Small DC motors drive the wheels and brushes of a cleaning robot through plastic gears. This is the first gear, on the motor's shaft. One part has to suit both drives.

- Datum: the motor's mounting face. A boss on it is 1.2 mm high.
- The steel shaft is 2 mm thick and 7 mm long. From 3.5 to 6.7 mm it is knurled, slightly over size.
- It meshes with acetal wheels of module 0.5, 20°, profile shift −0.3: one with 38 teeth at 12 mm centre distance, 2.0 to 4.2 mm from the datum; the other with 56 teeth at 16.5 mm, 2.2 to 4.5 mm from it.
- Up to 12 mN m when stalled, 6,700 rpm, greased for life.
- It must not slip on a warm shaft.
- 240,000 a year.

Both centre distances call for the same gear: 2 × 12 / 0.5 − 38 = 10 teeth, and 2 × 16.5 / 0.5 − 56 = 10.

Ten teeth are few, and their roots would be badly undercut. A profile shift of +0.3 thickens them and cancels the wheels' −0.3, so the centre distance holds. It also leaves about 1 mm of metal between root and bore. Plastic that thin would creep on a warm shaft and slip; brass keeps its grip. Free-cutting brass is quick to turn and hob.

The stalled tooth force is only 12 / 2.5 = 4.8 N.

The gear is 4.5 mm long and sits from 1.8 to 6.3 mm, which covers both wheels and clears the motor's boss. Its first 1.7 mm is bored to 2.1 mm to guide it on. The remaining 2.8 mm, reamed to 2.0 mm, presses onto the knurl.

The part in FreeCAD (millimetres):

```python
"""Pinion; z = 0 is its end toward the motor, 1.8 mm from the motor's mounting face, and +z points away from the motor."""

import math
import FreeCAD as App
import Part
from FreeCAD import Vector

SHIFT, BACKLASH = 0.3, 0.16  # profile shift; backlash of a pair, in modules
PINION = (0.5, 10, 2)
PINION_L = 4.5
PINION_LEAD = 1.7


def polar(radius, angle):
    return Vector(radius * math.cos(math.radians(angle)), radius * math.sin(math.radians(angle)), 0)


def gear_outline(module, teeth, shift):
    """Involute teeth of 20 degrees; a tooth points along +x."""
    alpha, pitch = math.radians(20), module * teeth / 2
    base, tip, root = pitch * math.cos(alpha), pitch + module * (1 + shift), pitch - module * (1.25 - shift)
    involute = lambda a: math.tan(a) - a
    thick = math.pi / 2 + 2 * shift * math.tan(alpha) - BACKLASH / 2
    half = lambda r: math.degrees(thick / teeth + involute(alpha) - involute(math.acos(min(base / r, 1))))
    low = max(base, root) if base - root > 0.08 * module else root
    flank, edges = (low, 0.55 * low + 0.45 * tip, tip), []
    for k in range(teeth):
        middle = 360 * k / teeth
        up = [polar(r, middle - half(r)) for r in flank]
        down = [polar(r, middle + half(r)) for r in flank[::-1]]
        edges += [Part.Arc(*up).toShape(), Part.LineSegment(up[-1], down[0]).toShape(), Part.Arc(*down).toShape()]
        gap = [polar(r, a) for r, a in ((low, middle + half(low)), (root, middle + half(low)),
                                        (root, middle + 360 / teeth - half(low)), (low, middle + 360 / teeth - half(low)))]
        edges += [Part.LineSegment(a, b).toShape() for a, b in zip(gap, gap[1:]) if (b - a).Length > 1e-6]
    return Part.Face(Part.Wire(edges))


def make_pinion(module, teeth, hole):
    pinion = gear_outline(module, teeth, SHIFT).extrude(Vector(0, 0, PINION_L))
    pinion = pinion.cut(Part.makeCylinder(hole / 2, PINION_L))
    return pinion.cut(Part.makeCylinder(round(hole + 0.1, 1) / 2, PINION_LEAD))  # leads the shaft in


result = make_pinion(*PINION)
Part.show(result)
```
